A gearmotor lifts the drive unit of a towing vehicle through this crank and a roller: half a turn must raise the roller by 50 mm. 300 a year. Distances are from the gearmotor's face.

- Shaft: 15 mm with a 5 x 5 key, from a 20 mm collar at 5 to its end at 41. An M6 end screw has an 18 mm washer.
- Bearing 3205 (25 x 52 x 20.6) from 4.4 to 25 carries the crank. Beyond it the way is 44 mm wide, up to a fixed plate that ends at 35.
- Roller: 8 mm stud, 20 mm long, with an M8 nut; its shoulder seats at 56, the roller's middle is at 62.5.
- Load on the roller: up to 930 N; torque 21 Nm.
- Two proximity switches face the rim from either side, 41 mm from the axis, their middle at 50. They read a screw head 5 mm high at both ends of the half turn, when the roller is at top or bottom.

Half a turn for 50 mm means a radius of 25 mm. I turn hub and disc from one piece of C45, so that the bearing's journal and the bore are true to each other. The stud's hole is reamed and the keyway broached.

The 25 mm journal runs in the bearing, which takes the roller's load off the gearmotor. At its end, 930 N acts on a lever of 37.5 mm: 35 Nm, or about 28 MPa with bore and keyway cut out. A 30 mm hub follows and gives the bearing its shoulder.

The disc is 11 mm thick, from 45 to 56. The stud then ends at 36, 1 mm clear of the fixed plate, and its nut fits behind the disc beside the hub. The disc's 68 mm diameter leaves 2 mm between the screw head in its rim and a switch. That M5 thread lies a quarter turn from the roller, as the switches need.

The bore stops at 41.5, half a millimetre past the shaft's end, so the end screw clamps the crank and not the shaft.

CAD program (FreeCAD, mm):

```python
"""Crank."""

import FreeCAD as App
import Part
from FreeCAD import Vector

PITCH = {3: 0.5, 4: 0.7, 5: 0.8, 6: 1, 8: 1.25, 10: 1.5}  # ISO metric coarse
CRANK_R, CRANK_D, CRANK_T, CRANK_HUB, CRANK_SEAT, CRANK_RECESS = 25, 68, 11, 30, 5, 21
CRANK_SHAFT = 15
CRANK_KEY = 5
FOLLOWER_STUD = 8
CRANK_BEARING = (25, 52, 20.6)
WORM_BOSS = (CRANK_BEARING[1], 4.4)
CRANK_FACES, SHAFT_ENDS = (56, 27), (41, 21)  # lift and tow pin, from the gearmotor's face


def half_section(outside, inside):
    """The face to revolve about z, from rising lists of (diameter, z)."""
    points = [Vector(d / 2, 0, z) for d, z in [*outside, *reversed(inside)]]
    return Part.Face(Part.makePolygon(points + points[:1]))


def drill(shape, point, direction, diameter, depth):
    return shape.cut(Part.makeCylinder(diameter / 2, depth, point, direction))


def tap(shape, point, direction, size, depth):
    """Blind threads, drilled three pitches deeper."""
    shape = drill(shape, point, direction, size, depth)
    return drill(shape, point, direction, tap_drill(size), depth + 3 * PITCH[size])


def tap_drill(size):
    return round(size - PITCH[size], 1)


CRANK_KEY_TOP = CRANK_SHAFT / 2 + 2  # DIN 6885, 5 x 5
BEARING_END = WORM_BOSS[1] + CRANK_BEARING[2]


def crank_section():
    """Outside and inside of the lift's crank, whose hub runs in a bearing."""
    face, floor, bore, journal = CRANK_FACES[0], SHAFT_ENDS[0] + 0.5, CRANK_SHAFT + 0.02, CRANK_BEARING[0]
    hub = [(journal - 1.6, CRANK_SEAT), (journal, CRANK_SEAT + 0.8), (journal, BEARING_END), (CRANK_HUB, BEARING_END)]
    disc = [(CRANK_D - 1, face - CRANK_T), (CRANK_D, face - CRANK_T + 0.5), (CRANK_D, face - 0.5), (CRANK_D - 1, face)]
    return [*hub, (CRANK_HUB, face - CRANK_T), *disc], [(bore + 1, CRANK_SEAT), (bore, CRANK_SEAT + 0.5), (bore, floor), (CRANK_RECESS, floor), (CRANK_RECESS, face)]


def crank_disc():
    face = CRANK_FACES[0]
    disc = half_section(*crank_section()).revolve(Vector(0, 0, 0), Vector(0, 0, 1), 360)
    disc = disc.cut(Part.makeBox(CRANK_KEY, CRANK_KEY_TOP + 0.3, face, Vector(-CRANK_KEY / 2, 0, 0)))
    return drill(disc, Vector(0, -CRANK_R, face), Vector(0, 0, -1), FOLLOWER_STUD, CRANK_T)


FLAG_THREAD = 10
FLAG = Vector(-CRANK_D / 2, 0, CRANK_FACES[0] - CRANK_T / 2)  # a quarter turn from the lift's follower

crank = crank_disc()
crank = tap(crank, FLAG, Vector(1, 0, 0), 5, FLAG_THREAD)

result = crank.removeSplitter()
Part.show(result)
```
